This is the moving tube of a ball launcher's column. It carries the turret, and 40 mm balls rise through it.

Heights are from the top of the fixed tube it slides in:
- Fixed tube: 54 mm bore, 377 mm deep. A guide ring at its top has a 52.3 mm bore.
- A fixed liner, 45 mm outside, stands inside and ends at -51 mm.
- The turret's socket has a 52.25 mm bore and a 0.6 mm radius in its corner. Its seat travels from +24.5 to +224.5 mm.
- At least 120 mm must stay in the fixed tube at the highest position.
- A slide bush fits the foot: spigot 49.5 mm across and 12 mm long, with a 50.2 mm bead from 9.2 to 9.7 mm.
- Bending at the guide ring: 12 N m.
- Quantity: 2,000 a year.

A stock aluminium tube, 52 x 1.5 mm, fits the guide ring and the socket and leaves a 49 mm bore, 2 mm clear of the liner all round. It is sawn to length, with no tool to pay for.

The length is 357.5 mm. At the highest position that leaves 357.5 - 224.5 = 133 mm in the fixed tube; at the lowest the foot reaches -333 mm, still clear of the bottom. At the guide ring, 12 N m on a section modulus of 2,920 mm³ gives 4.1 MPa.

The foot is bored to 49.5 mm for 9 mm. A 50.3 mm groove from 9 mm up catches the bush's bead, with 0.2 mm of play. It thins the wall to 0.85 mm, but only near the foot, where there is hardly any bending. The top edge has a 0.5 mm chamfer, so that the tube seats past the round corner in the socket.

The model, in build123d:

```python
"""Upper tube; z from its foot. UPPER_TUBE_Z0 (the foot) and TURRET_Z are heights above the floor at one position of the turret; TUBE_SEAT is from TURRET_Z."""

from build123d import *

UPPER_TUBE = 52
TUBE_WALL = 1.5
UPPER_TUBE_Z0 = 476
TUBE_GUIDE_SEAT = 49.5
GROOVE_Z, GROOVE_W, GROOVE_DEPTH = 9, 4, 0.4  # takes a slide bush's barb
TURRET_Z = 878
TUBE_SEAT = -44.5
END_CHAMFER = 0.5


def turned(profile, arc=360):
    """A solid of revolution about z through (diameter, z)."""
    with BuildPart() as body:
        with BuildSketch(Plane.XZ):
            Polygon(*[(d / 2, z) for d, z in profile], align=None)
        revolve(axis=Axis.Z, revolution_arc=arc)
    return body.part


def tube(od, bore, z0, z1):
    return turned([(bore, z0), (od, z0), (od, z1), (bore, z1)])


def guide_seat(d):
    """The bore for a slide bush, with the groove for its barb."""
    groove = d + 2 * GROOVE_DEPTH
    return turned([(0, 0), (d, 0), (d, GROOVE_Z), (groove, GROOVE_Z), (groove, GROOVE_Z + GROOVE_W), (0, GROOVE_Z + GROOVE_W)])


with BuildPart() as upper:
    add(tube(UPPER_TUBE, UPPER_TUBE - 2 * TUBE_WALL, 0, TURRET_Z + TUBE_SEAT - UPPER_TUBE_Z0))
    chamfer(upper.faces().sort_by(Axis.Z)[-1].outer_wire().edges(), END_CHAMFER)
    add(guide_seat(TUBE_GUIDE_SEAT), mode=Mode.SUBTRACT)

result = upper.part
```
